A tilting cradle hangs between two upright supports, and this is one of them; the same part must serve on either side. Its 25 × 52 × 15 mm bearing sits 165 mm above the bed it stands on, and moving parts reach out to 157 mm from the drive's middle, while the bearing's outer face is at 177 mm. Below the bearing, 135 mm down, is the end of a pinion shaft whose screw and 28 mm washer go in from outside after the support is fitted. Rubber stops on 12 mm pins stand 72 mm from the axis, straight below it or 17° to either side. Half of the supports also carry a hood: straight above the axis and 166 mm from the drive's middle, an M4 × 25 screw comes down through its 3.55 mm wall and a 15 mm spacer. The bearing load reaches 3.3 kN horizontally and 2.1 kN downward. Output is 240 a year.

Between the moving parts and the bearing's outer face there are 20 mm. With 2 mm of air the cheek is 18 mm thick: 15 mm for the bearing and 3 mm for a shoulder behind it. The head has 40 mm radius, which leaves about 14 mm round the bearing and room for the M4 threads of its cover. From there the sides spread to a foot 136 mm wide.

The horizontal force tips the cheek: 3.3 kN × 165 mm over screws 116 mm apart gives 4.7 kN on one M8, which has 18 mm of thread in the foot. Two dowel holes place it on the bed.

A 64 × 62 mm window lets the pinion's screw and washer in. Three pin holes cover all the stops' positions. A small flat on top of the head, with an M4 thread, takes the hood's spacer and screw. The outline is symmetrical, so a half turn makes it the opposite support.

Milled from 6061 tooling plate in one set-up, bearing seat and pin holes come true to each other.

CAD program (build123d, mm):

```python
"""Cheek. The origin is on the bearing's axis at the drive's middle, with z up; the bed's top is at z = -165."""

import functools
import math
from typing import NamedTuple
from build123d import *

UP, DOWN, FRONT, BACK, LEFT, RIGHT = (0, 0, 1), (0, 0, -1), (1, 0, 0), (-1, 0, 0), (0, 1, 0), (0, -1, 0)
BOTH = (-1, 1)
CUT = Mode.SUBTRACT
PITCH = {3: 0.5, 4: 0.7, 5: 0.8, 6: 1, 8: 1.25, 10: 1.5}
CAP = "ISO4762"
SUNK = "ISO10642"
BUTTON = "ISO7380"
LEAD_IN = 0.5
PLAY = 0.06
PIN_PRESS, RING_PRESS = 0.03, 0.01  # for ground dowel pins, and for the rings of bearings (k5 on a journal, N7 in a seat)


class Screws(NamedTuple):
    """A pattern of like screws. Each place is where a head bears, with z out of the work."""
    standard: str
    d: float
    length: float
    places: list


def sin(angle):
    return math.sin(math.radians(angle))


def cos(angle):
    return math.cos(math.radians(angle))


def polar(r, angle):
    return r * cos(angle), r * sin(angle)


def circle_of(d, count, start=0):
    return [polar(d / 2, start + 360 * k / count) for k in range(count)]


def corners(a, b):
    return [(i * a, j * b) for i in BOTH for j in BOTH]


def facing(way, points):
    return [Location(Plane(p, z_dir=way)) for p in points]


def within(frames, places):
    return [frame * place for frame in frames for place in places]


AXIS_BEARING = (25, 52, 15)  # 6205
JOURNAL_D, BEARING_D, BEARING_W = AXIS_BEARING
BEARING_SEAT_D = BEARING_D - RING_PRESS
SHOULDER_D = 46
BED_TOP = -165
BED_T = 12
BED_UNDER = BED_TOP - BED_T
CHEEK_Y, CHEEK_T, CHEEK_R, CHEEK_TOP, CHEEK_FOOT = 159, 18, 40, 39.5, 68
CHEEK_OUT = CHEEK_Y + CHEEK_T
CRADLE_BACK = -100
STOP_R = 72
SEAT_STOP_ANGLE = 17
BUFFER_PIN_D = 12
CAP_T = 4
AXIS_ENDS = [Location(Plane(p, x_dir=x, z_dir=z)) for p, x, z in (((0, CHEEK_OUT, 0), FRONT, LEFT), ((0, -CHEEK_OUT, 0), BACK, RIGHT), ((CRADLE_BACK, 0, 0), LEFT, BACK))]
CHEEK_SCREWS = Screws(SUNK, 8, 30, facing(DOWN, [(*p, BED_UNDER) for p in corners(58, CHEEK_Y + CHEEK_T / 2)]))
CHEEK_DOWELS, DOWEL_D, DOWEL_L = facing(UP, [(*p, BED_TOP) for p in corners(43, CHEEK_Y + CHEEK_T / 2)]), 6, 20
CAP_SCREWS = Screws(CAP, 4, 12, facing(UP, [(*p, CAP_T) for p in circle_of(66, 4, 45)]))


def pitch_buffers(angles):
    return facing(RIGHT, [(STOP_R * sin(a), CHEEK_Y, -STOP_R * cos(a)) for a in angles])


BUFFER_PIN_HOLES = pitch_buffers((-SEAT_STOP_ANGLE, 0, SEAT_STOP_ANGLE))  # one straight below the axis, and one to either side
COVER_WALL = 3.55
SPACER_L = 15
COVER_TOP = CHEEK_TOP + SPACER_L + COVER_WALL
HOOD_SCREWS = Screws(BUTTON, 4, 25, facing(UP, [(0, s * 166, COVER_TOP) for s in BOTH]))


def boss(places, d, start, end, mode=Mode.ADD):
    """A cylinder along the z of each place, or along z through the origin."""
    with Locations(*(places or [Location()])), Locations((0, 0, (start + end) / 2)):
        Cylinder(d / 2, abs(end - start), mode=mode)


def bore(places, d, depth, above=0):
    boss(places, d, -depth, above, CUT)


def countersink(places, d):
    with Locations(*places):
        Cone(0, d / 2, d / 2, align=(Align.CENTER, Align.CENTER, Align.MAX), mode=CUT)


def seat(places, d, depth):
    """A fitting bore with its lead-in."""
    bore(places, d, depth)
    countersink(places, d + 2 * LEAD_IN) if d / 2 < depth else lead_in(places, d)


def lead_in(places, d):
    with Locations(*places):
        Cone(d / 2 - LEAD_IN, d / 2 + LEAD_IN, 2 * LEAD_IN, align=(Align.CENTER, Align.CENTER, Align.MAX), mode=CUT)


def tapped_holes(places, d, depth, above=0):
    """A blind thread, and the tap drill's run-out under it."""
    bore(places, d, depth, above)
    bore(places, round(d - PITCH[d], 1), depth + 2 * PITCH[d])


def thread(pattern, through=None, frames=None):
    """The tapped holes for a pattern of screws: blind, or through to that depth under the head."""
    places = within(frames or [Location()], pattern.places)
    bore(places, pattern.d, through + 1) if through else tapped_holes(places, pattern.d, pattern.length + math.ceil(1.5 * PITCH[pattern.d] * 2) / 2)


def side(y):
    """The plane across y, with sketch coordinates x and z; it extrudes toward -y."""
    return Plane.XZ.offset(-y)


def piece(make):
    """A piece is built once, however many copies it has."""
    return functools.cache(make)


def bearing_seat(end):
    seat([end], BEARING_SEAT_D, BEARING_W)
    bore([end], SHOULDER_D, CHEEK_T + 1)
    thread(CAP_SCREWS, frames=[end])


@piece
def make_cheek():
    shoulder = (CHEEK_FOOT, BED_TOP + 16)
    lean = math.degrees(math.atan2(shoulder[1], shoulder[0]) + math.acos(CHEEK_R / math.hypot(*shoulder)))
    with BuildPart() as cheek:
        with BuildSketch(side(CHEEK_OUT)):
            with BuildLine():
                Polyline(polar(CHEEK_R, 180 - lean), (-shoulder[0], shoulder[1]), (-CHEEK_FOOT, BED_TOP), (CHEEK_FOOT, BED_TOP), shoulder, polar(CHEEK_R, lean))
                ThreePointArc(polar(CHEEK_R, lean), (0, CHEEK_R), polar(CHEEK_R, 180 - lean))
            make_face()
            with Locations((0, -123)):
                RectangleRounded(64, 62, 14, mode=CUT)
            with Locations((0, CHEEK_TOP + 5)):
                Rectangle(CHEEK_R, 10, mode=CUT)
        extrude(amount=CHEEK_T)
        bearing_seat(AXIS_ENDS[0])
        bore(BUFFER_PIN_HOLES, BUFFER_PIN_D - PIN_PRESS, CHEEK_T)
        thread(CHEEK_SCREWS)
        thread(HOOD_SCREWS)
        bore(CHEEK_DOWELS, DOWEL_D + PLAY, 0, DOWEL_L / 2 + 2)
    return cheek.part


result = make_cheek()
```
